Under a transformer's cover, a copper stem at 400 V is drawn upward by a nut above the cover. This part keeps the stem's collar off the earthed cover and passes on the clamping force.

Datum: the upper bearing plane, 2 mm under the cover, with a soft washer of 67 to 98 mm diameter between.

- Cover hole: 70 mm.
- An outer insulator's spigot, 66 mm in diameter, comes down through the hole to 13.7 mm below the datum. It must not touch.
- Stem: 42 mm. Its collar, 63.5 mm across, pushes up through a second soft washer of 67.5 mm.
- The collar's washer meets the part 32 mm below the datum.
- Clamping force, with cable pull: 10 kN.
- Immersed in oil at up to 100 °C.
- Neighbouring stems: 163 mm apart.
- 1,200 a year.

The part is squeezed between two soft washers, and must insulate in hot oil for life without creeping. Porcelain suits that. The shape is round, so it is turned, glazed and fired, and both ends are ground flat for the washers.

It is a thick cup, 100 mm across and 32 mm high. The 45 mm bore clears the stem by 1.5 mm all round. The socket in the top is 70 mm wide and 17 mm deep, so the spigot has 2 mm at its side and 3.3 mm under its end.

The floor left below is 15 mm thick. The 10 kN crosses from the collar to the wall there, with about 3 MPa of shear round the socket's edge. The lower outside corner has a 12 mm radius, which still leaves a 76 mm flat for the 67.5 mm washer.

CAD program (build123d, mm):

```python
"""LV inner insulator. Its lower face is at z = 0; the datum, its upper face, is at z = 32."""

from build123d import *

LV_HOLE = 70
LV_BORE = 45
LV_INNER_D, LV_INNER_H, LV_INNER_FLOOR = 100, 32, 15


def outline(corners, plane=Plane.XZ):
    """A sketch through corners (u, v); a third number rounds that corner."""
    with BuildSketch(plane) as sketch:
        with BuildLine():
            Polyline([c[:2] for c in corners], close=True)
        make_face()
        for u, v, radius in (c for c in corners if len(c) == 3):
            fillet(sketch.vertices().sort_by_distance((u, v, 0))[0], radius)
    return sketch.sketch


r, socket = LV_INNER_D / 2, LV_HOLE / 2
with BuildPart() as part:
    revolve(outline([(LV_BORE / 2, 0), (r, 0, 12), (r, LV_INNER_H, 2), (socket, LV_INNER_H), (socket, LV_INNER_FLOOR, 1), (LV_BORE / 2, LV_INNER_FLOOR)]), Axis.Z)

result = part.part
```
